The hand of a robotic arm needs one frame to join its motor, guides and jaws to the wrist. Origin: the wrist's pitch axis; z forward, x along the jaws' travel.

- Wrist ring: face at z 99, with a central recess 86 mm across and 15 mm deep that leaves room for the motor's rear end; screws from behind at x ±57, y ±13. A fixed cover stands beside it, from radius 68 mm, up to z 112; the frame turns past it.
- Motor: 42.3 mm square, front face at z 136, body 40 mm long, 22 mm pilot, four M3 on a 31 mm square. Gripping pulls it forward with 200 N.
- Two 8 mm guide rods: x ±28, y 13, rear ends at z 134, M3 threads in them. They take up to 6.6 N·m.
- The sliding crosshead comes back to z 152.6.
- Rail plate: on y −26, screws at x ±96.5, z 158 and 194.
- Open jaws stop against the frame at x ±91.
- Payload: 3 kg at z 353.
- Low mass; one a year.

Mounts face three ways here, and the hand's weight hangs at the far end of the arm. A single PA12 powder print joins them without brackets.

A 6 mm cross wall at z 130 is the backbone, with a 3 mm flange along one edge to stiffen it. Two feet, 31 mm high, lift it clear of the fixed cover and stay within a radius of 67.5 mm. The payload's 29 N × 0.254 m = 7.5 N·m pulls about 145 N on each of two screws, whose pilot holes are 17 mm deep.

The motor sits in a square opening behind a second 6 mm wall. Gripping presses it against that wall, so its screws are hardly loaded.

The rods stand in 16 mm bosses, 17 mm deep and ending at z 151, just behind the crosshead. Their bores are 8.2 mm, so epoxy can set with the rods aligned in the crosshead.

Posts 11 mm thick, from x 91 to 102, carry the rail plate, and their inner faces stop the jaws.

The model, in FreeCAD:

```python
"""Gripper frame."""

import FreeCAD as App
import Part
from FreeCAD import Vector

TOOL_RING_Z = 90  # from the pitch axis to the middle of the wrist ring
GEAR_W = 18
GRIP_WALL_Z, GRIP_HALF, GRIP_POST_X, GRIP_H = 130, 102, 91, 26
GUIDE_TO = 205
CLEAR = {2.5: 2.9, 3: 3.4, 4: 4.5, 5: 5.5, 6: 6.6, 8: 9}
PILOT = {2.9: 2.3, 3.5: 2.7, 4.2: 3.3}  # for tapping screws in nylon
Y = Vector(0, 1, 0)
Z = Vector(0, 0, 1)


def span(width):
    return -width / 2, width / 2


def corners(dx, dy, z=0):
    return [Vector(sx * dx / 2, sy * dy / 2, z) for sx in (-1, 1) for sy in (-1, 1)]


def pair(dx, y=0, z=0):
    return [Vector(s * dx / 2, y, z) for s in (-1, 1)]


def lifted(spots, by):
    return [spot + Vector(0, 0, by) for spot in spots]


def block(xs, ys, zs, radius=0):
    """A box between the given limits; the radius rounds its upright edges."""
    (x0, x1), (y0, y1), (z0, z1) = sorted(xs), sorted(ys), sorted(zs)
    box = Part.makeBox(x1 - x0, y1 - y0, z1 - z0, Vector(x0, y0, z0))
    if radius:
        upright = [e for e in box.Edges if e.BoundBox.ZLength > (z1 - z0) / 2]
        box = box.makeFillet(radius, upright)
    return box


def holes(spots, d, depth, direction=Vector(0, 0, -1)):
    return [Part.makeCylinder(d / 2, depth, spot, direction) for spot in spots]


def slot(spot, length, width, depth):
    """An upright slot, cut from the spot along -Y."""
    r = width / 2
    h = length / 2 - r
    a, b = spot + Vector(-r, 0, -h), spot + Vector(r, 0, -h)
    c, d = spot + Vector(r, 0, h), spot + Vector(-r, 0, h)
    outline = Part.Wire([
        Part.Arc(a, spot - Z * (length / 2), b).toShape(),
        Part.LineSegment(b, c).toShape(),
        Part.Arc(c, spot + Z * (length / 2), d).toShape(),
        Part.LineSegment(d, a).toShape(),
    ])
    return Part.Face(outline).extrude(Y * -depth)


GRIP_FOOT = TOOL_RING_Z + GEAR_W / 2
GRIP_FOOT_X = 57
GRIP_BOLTS = corners(2 * GRIP_FOOT_X, 26, GRIP_FOOT)
GUIDE_BOLTS = [Vector(s * (GRIP_POST_X + GRIP_HALF) / 2, -GRIP_H, z) for s in (-1, 1) for z in (158, 194)]
GUIDE_RODS = pair(56, 13)
GUIDE_ROD_D = 8
GUIDE_ROD_Z = GRIP_WALL_Z + 4
GUIDE_SEAT = 17
GRIP_WALL_T = 6
GRIP_MOTOR_Z = GRIP_WALL_Z + GRIP_WALL_T

front = GRIP_WALL_Z + GRIP_WALL_T
frame = block(span(2 * GRIP_HALF), span(2 * GRIP_H), (GRIP_WALL_Z, front))
solids = [block(span(2 * GRIP_HALF), (GRIP_H - 2, GRIP_H + 1), (GRIP_WALL_Z - 8, 172))]
cuts = []
for s in (-1, 1):
    solids.append(block((s * (GRIP_FOOT_X - 8), s * (GRIP_FOOT_X + 7)), span(42), (GRIP_FOOT, GRIP_WALL_Z), 4))
    x0, x1 = sorted((s * GRIP_POST_X, s * GRIP_HALF))
    outline = [(-GRIP_H, front), (GRIP_H, front), (GRIP_H, 172), (-4, GUIDE_TO), (-GRIP_H, GUIDE_TO)]
    points = [Vector(x0, y, z) for y, z in outline]
    post = Part.Face(Part.makePolygon(points + points[:1]))
    solids.append(post.extrude(Vector(x1 - x0, 0, 0)))
    cuts += [slot(Vector(s * x, GRIP_H + 1, 152), 26, 3, 3) for x in (62, 70)]
solids.append(block(span(72), span(2 * GRIP_H), (front, front + GRIP_WALL_T)))
cuts.append(block(span(43), span(43), (GRIP_WALL_Z, GRIP_MOTOR_Z), 3))
for spot in lifted(GUIDE_RODS, front):
    solids.append(Part.makeCylinder(GUIDE_ROD_D, GUIDE_ROD_Z + GUIDE_SEAT - front, spot))
cuts += holes([Vector(0, 0, front + GRIP_WALL_T)], 22.5, GRIP_WALL_T)
cuts += holes(corners(31, 31, front + GRIP_WALL_T), CLEAR[3], GRIP_WALL_T)
cuts += holes(lifted(GUIDE_RODS, GUIDE_ROD_Z + GUIDE_SEAT), GUIDE_ROD_D + 0.2, GUIDE_SEAT)
cuts += holes(lifted(GUIDE_RODS, GUIDE_ROD_Z), CLEAR[3], GUIDE_ROD_Z - GRIP_WALL_Z)
cuts += holes(GRIP_BOLTS, PILOT[4.2], 17, Z)
cuts += holes(GUIDE_BOLTS, PILOT[3.5], 12, Y)
cuts += holes(pair(146, -6, front), 12, GRIP_WALL_T)

frame = frame.multiFuse(solids).removeSplitter()
for tool in cuts:
    frame = frame.cut(tool)

result = frame.removeSplitter()
Part.show(result)
```
